Between neighbouring mileage drums, a small pinion moves the higher drum one digit for each turn of the lower. The rest of the time it must lock the higher drum. Levels are from the middle of the fixed plate between them, positive toward the lower drum.

- Pin: fixed, 1.15 mm in diameter, 5.6 mm from the drums' axis. The pocket floor behind the pinion is at −1.4 mm.
- Opening in the plate: 6.7 mm wide.
- Higher drum, acetal in five places and nylon in three: 20 inner teeth of module 0.8, between radii of 7.8 and 8.9 mm, at levels −2.2 to −0.5 mm.
- Lower drum, acetal: two teeth reach in from 8.3 to 7.35 mm radius, at 0.5 to 1.25 mm. From there to its floor at 2.0 mm runs a smooth rim of 7.35 mm radius, with one 1.5 mm notch between the teeth.
- Load: 10 N mm at the higher drum.

Eight go into each gauge, so 160,000 are needed a year.

One digit is 36 degrees, or two of the higher drum's 20 teeth. A six-tooth pinion does that in a third of a turn.

At the back are six gear teeth, 6.3 mm across, which mesh with the higher drum over 0.85 mm. In front are six leaves, 0.8 mm wide and reaching 2.5 mm from the pin's axis. Three end at 1.05 mm, level with the lower drum's two teeth. The three between them run on to 1.9 mm, level with the smooth rim.

Two long leaves then sit against that rim, about 0.06 mm clear, and the pinion can't turn. When the notch arrives, a long leaf passes through it and the two teeth push the pinion round.

It is moulded in nylon, which runs well on acetal. In the three places where it meets nylon, the light load has to make up for the like pairing. The 160,000 a year justify the fine mould. The 1.3 mm bore leaves 0.15 mm of play on the pin. Length is 3.25 mm in a 3.4 mm space.

The part in CadQuery (millimetres):

```python
"""Carry pinion. Its teeth turn the higher drum. The lower drum drives its leaves, and locks it on two of the three long ones."""

from math import acos, cos, pi, radians, sin, tan
import cadquery as cq

PRESSURE_ANGLE = radians(20)
DRIVE_WHEEL = (0.8, 20, 0.1)
PLAY = 0.2
END_PLAY = 0.1
FINE_PLAY = 0.1
FACE_GAP = 0.5
CARRY_LEVEL = 1.25
LOCK_LEVEL = 2
LEAVES = 6
LEAF_W = 0.8
LEAF_R = 2.5
PINION_R = 3.15
PINION_BACK = 1.35
PINION_BORE = 1.3


def gear(module, teeth, shift, thin, root, tip, height):
    """Involute teeth, the first on +x."""
    pitch = module * teeth / 2
    base = pitch * cos(PRESSURE_ANGLE)

    def flank(r, side):
        roll = acos(min(1, base / r))
        half = (pi / 2 + 2 * shift * tan(PRESSURE_ANGLE) - thin / module) / teeth + tan(PRESSURE_ANGLE) - PRESSURE_ANGLE - tan(roll) + roll
        return (r * cos(half), side * r * sin(half))

    low = max(base, root - 0.1)
    middle = (2 * low + tip) / 3
    x, y = flank(low, 1)
    tooth = (
        cq.Workplane("XY")
        .moveTo(x, y)
        .threePointArc(flank(middle, 1), flank(tip, 1))
        .threePointArc((tip, 0), flank(tip, -1))
        .threePointArc(flank(middle, -1), (x, -y))
        .lineTo(0.7 * x, -0.7 * y)
        .lineTo(0.7 * x, 0.7 * y)
        .close()
        .extrude(height)
    )
    body = cq.Workplane("XY").circle(root).extrude(height)
    for i in range(teeth):
        body = body.union(tooth.rotate((0, 0, 0), (0, 0, 1), i * 360 / teeth))
    return body


module, _, shift = DRIVE_WHEEL
pinion = gear(
    module, LEAVES, shift, FINE_PLAY - PLAY, 1.7, PINION_R, PINION_BACK + FACE_GAP - PLAY
).translate((0, 0, -PINION_BACK))

for count, end in ((LEAVES, CARRY_LEVEL - PLAY), (LEAVES // 2, LOCK_LEVEL - END_PLAY)):
    leaves = (
        cq.Workplane("XY")
        .polarArray(LEAF_R - LEAF_W, 360 / LEAVES, 360, count)
        .slot2D(2 * LEAF_W, LEAF_W)
        .extrude(end)
    )
    pinion = pinion.union(cq.Workplane("XY").circle(1.45).extrude(end)).union(leaves)

result = pinion.faces(">Z").workplane(origin=(0, 0, 0)).hole(PINION_BORE)
```
